In an overcentre switch mechanism, a compression spring pushes on a pivot that swings past dead centre, and this part guides the spring and passes its force to the pivot. The pivot is a rivet shoulder 10 mm across and 3 long; the spring is 21 outside, 14.6 in the bore and 60.5 long at either end of the swing, where it gives 200 N, rising to 420 N at dead centre. Its far end bears on a fixed wall with a slot 14.6 x 3.5, which is 96.6 mm from the pivot at the ends of the swing and 82 at dead centre, and other parts leave no room for the spring within 30 mm of the pivot. The spring must also be held compressed while the mechanism is fitted, 2,000 times a year.

A flat strip can pivot at one end, slide through a slot at the other and fill a spring's bore between, so the rod is laser-cut from 2.5 mm S235 and zinc plated. No bend is needed.

The eye has a 10.25 mm bore for the 10 mm rivet. At 420 N the bearing pressure is 420 / (10 x 2.5) = 17 MPa. From there the strip widens to 21 mm and ends in two shoulders, 32 mm from the pivot. They carry the spring's end coil beyond the space that other parts take.

The rest is 13 wide, which passes freely through the 14.6 mm bore and the slot. It reaches 108.6 mm from the pivot, so it still ends 12 mm past the wall's middle at its furthest, and the bevelled tip finds the slot at assembly.

A 3.1 mm hole lies 92.5 mm from the pivot, where the fitted spring ends. A 3 mm pin there cages the spring 1.5 mm shorter until the mechanism is in.

The model, in CadQuery:

```python
"""Spring rod."""

from math import atan2, cos, degrees, hypot, radians, sin, tan
import cadquery as cq

PLATE = 2.5
RIVET_HOLE = 3.1
PLAY = 0.25
EYE_R = 8
HEAVY_D = 10
CAM_SWING = 96
TOGGLE_R, SEAT, ROD_W, ROD_SHOULDER, ROD_TIP = 34, 116, 13, 32, 12
MAIN_OD = 21


def polar(r, angle):
    return r * cos(radians(angle)), r * sin(radians(angle))


TOGGLE_A = 180 + CAM_SWING / 2
TOGGLE = polar(TOGGLE_R, TOGGLE_A)
ROD_REACH = hypot(SEAT + TOGGLE[0], TOGGLE[1])
ROD_TILT = degrees(atan2(-TOGGLE[1], SEAT + TOGGLE[0]))
MAIN_L = ROD_REACH - ROD_SHOULDER - PLATE / 2 / cos(radians(ROD_TILT)) - MAIN_OD / 2 * tan(radians(ROD_TILT))

tip, wide = ROD_REACH + ROD_TIP, MAIN_OD / 2
half = [(0, EYE_R), (ROD_SHOULDER, wide), (ROD_SHOULDER, ROD_W / 2), (tip - 4, ROD_W / 2), (tip, ROD_W / 2 - 2)]
rod = (
    cq.Workplane("XY")
    .polyline([(x, -y) for x, y in half] + half[::-1])
    .close()
    .extrude(PLATE)
    .union(cq.Workplane("XY").circle(EYE_R).extrude(PLATE))
    .faces(">Z")
    .workplane(origin=(0, 0, 0))
    .hole(HEAVY_D + PLAY)
    .pushPoints([(ROD_SHOULDER + MAIN_L, 0)])  # a 3 mm pin here cages the spring until the hub that the pivot swings about is in
    .hole(RIVET_HOLE)
)

result = rod
```
